- Collects the torque of three planet gears in a small two-stage gearbox and passes it to the next stage's sun gear.
- Three hardened pins at radius 10.8, every 120°, have Ø4.53 stubs. The planets overhang on the rear side, the middle of each 2.3 mm from this part.
- The sun has 12 teeth, module 0.6, 20°, shift +0.3. At its rear end the tips are cut down to Ø8.12 over 1.8 mm, and this end is to be driven. One tooth points at each pin.
- Axial room: 2.2 mm between the planets' washers and the next stage's plate.
- Fixed ring teeth surround it at Ø35.
- Peak torque 5.7 N m, reversing, so 175 N on each pin; 498 rpm in grease.
- 3,000 pieces a year.

With 2.2 mm of room, a flat plate 2 thick is the simplest carrier. The overhung pins decide its material. A stub grips over about 1.6 mm, and 175 N acting 3.1 from the grip's middle presses the hole's edge with roughly 310 MPa. Tempered 42CrMo4 takes that in both directions; aluminium would have little left for reversals.

The outline is cut by laser: three arms of radius 4.8 round the pins, joined by hollow arcs that save mass and still leave 3.9 mm outside the spline. The part reaches Ø31.2, well inside the ring teeth.

The centre is broached to fit the sun's shortened teeth, from Ø6.8 to Ø8.1, so no key is needed. Twelve flanks, 0.65 high and 1.6 long, carry 5.7 N m at about 120 MPa.

Pin holes and the broach's pilot hole are reamed in one set-up, which keeps the sun central. The Ø4.5 holes grip the stubs by 0.03.

The part in build123d (millimetres):

```python
"""First carrier."""

import math
from build123d import *

CLOCK = 20  # a tooth of the sun points this way
LEAD = 0.3
MODULE, PRESSURE_ANGLE, SHIFT = 0.6, 20, 0.3
SECOND_THINNING = 0.01
SUN_TEETH = 12
PLANET_TEETH = 24
PLANETS = 3
ORBIT = MODULE * (SUN_TEETH + PLANET_TEETH) / 2
STUB_D = 4.5
FIRST_CARRIER_T = 2
ARM_R = 4.8
WAIST_R = 16
FIRST_ANGLE = CLOCK + 60  # where the first planets stand
SPLINE_D = 8.1
SPLINE_BORE = 6.8


def polar(d, angle):
    return d / 2 * math.cos(math.radians(angle)), d / 2 * math.sin(math.radians(angle))


def circle_of(d, count, start):
    return [polar(d, start + 360 / count * k) for k in range(count)]


FIRST_PINS = circle_of(2 * ORBIT, PLANETS, FIRST_ANGLE)
UP = (Align.CENTER, Align.CENTER, Align.MIN)


def flank(teeth, shift, thinning, low, high, steps=4):
    """(radius, half the tooth's angle) along an involute flank, between two radii."""
    alpha = math.radians(PRESSURE_ANGLE)
    base = MODULE * teeth / 2 * math.cos(alpha)
    at_base = (math.pi / 2 + 2 * shift * math.tan(alpha) - thinning / MODULE) / teeth + math.tan(alpha) - alpha
    first, last = (math.sqrt(max((r / base) ** 2 - 1, 0.01)) for r in (low, high))
    rolls = [first + (last - first) * k / steps for k in range(steps + 1)]
    return [(base * math.hypot(1, t), math.degrees(at_base - t + math.atan(t))) for t in rolls]


def toothed(teeth, side, root_d):
    """A wheel's outline with a tooth on +x, from one flank; the gaps are rounded down to root_d."""
    step = 360 / teeth
    rising, falling = [polar(2 * r, -half) for r, half in side], [polar(2 * r, half) for r, half in side[::-1]]
    with BuildLine(mode=Mode.PRIVATE) as tooth:
        for k in range(0, len(side) - 2, 2):
            ThreePointArc(*rising[k:k + 3])
            ThreePointArc(*falling[k:k + 3])
        ThreePointArc(rising[-1], (side[-1][0], 0), falling[0])
        ThreePointArc(falling[-1], polar(root_d, step / 2), polar(2 * side[0][0], step - side[0][1]))
    return Face(Wire([edge.rotate(Axis.Z, step * k) for k in range(teeth) for edge in tooth.edges()]))


SPLINE_FLANK = flank(SUN_TEETH, SHIFT, SECOND_THINNING, SPLINE_BORE / 2 - 0.1, SPLINE_D / 2, 2)


def spline():
    """What the broach takes out, for a sun's shortened teeth."""
    return toothed(SUN_TEETH, SPLINE_FLANK, SPLINE_BORE - LEAD)


def holes(places, d, start, depth, lead=0):
    """Round holes that run from z = start, toward +z if depth is positive; lead chamfers their mouths."""
    with BuildPart() as cutter:
        with Locations(*[Pos(x, y, start) * Rot(0 if depth > 0 else 180, 0, 0) for x, y in places]):
            Cylinder(d / 2, abs(depth), align=UP)
            if lead:
                Cone(d / 2 + lead, d / 2, lead, align=UP)
    return cutter.part


def first_carrier_outline():
    """Three round arms, with a hollow arc from each to the next."""
    half = math.radians(180 / PLANETS)
    waist = ORBIT * math.cos(half) + math.sqrt((ARM_R + WAIST_R) ** 2 - (ORBIT * math.sin(half)) ** 2)
    pins, centres = [Vector(p) for p in FIRST_PINS], [Vector(p) for p in circle_of(2 * waist, PLANETS, FIRST_ANGLE + 180 / PLANETS)]
    touch = lambda pin, centre: pin + (centre - pin).normalized() * ARM_R
    with BuildSketch() as sketch:
        with BuildLine():
            for k, pin in enumerate(pins):
                ThreePointArc(touch(pin, centres[k - 1]), pin * (1 + ARM_R / ORBIT), touch(pin, centres[k]))
                ThreePointArc(touch(pin, centres[k]), centres[k] * (1 - WAIST_R / waist), touch(pins[(k + 1) % PLANETS], centres[k]))
        make_face()
    return sketch.sketch


with BuildPart() as carrier:
    extrude(first_carrier_outline(), amount=FIRST_CARRIER_T, dir=(0, 0, 1))
    add(holes(FIRST_PINS, STUB_D, 0, FIRST_CARRIER_T), mode=Mode.SUBTRACT)
    add(holes([(0, 0)], SPLINE_BORE, 0, FIRST_CARRIER_T), mode=Mode.SUBTRACT)
    extrude(spline().rotate(Axis.Z, CLOCK), amount=FIRST_CARRIER_T, mode=Mode.SUBTRACT)

result = carrier.part
```
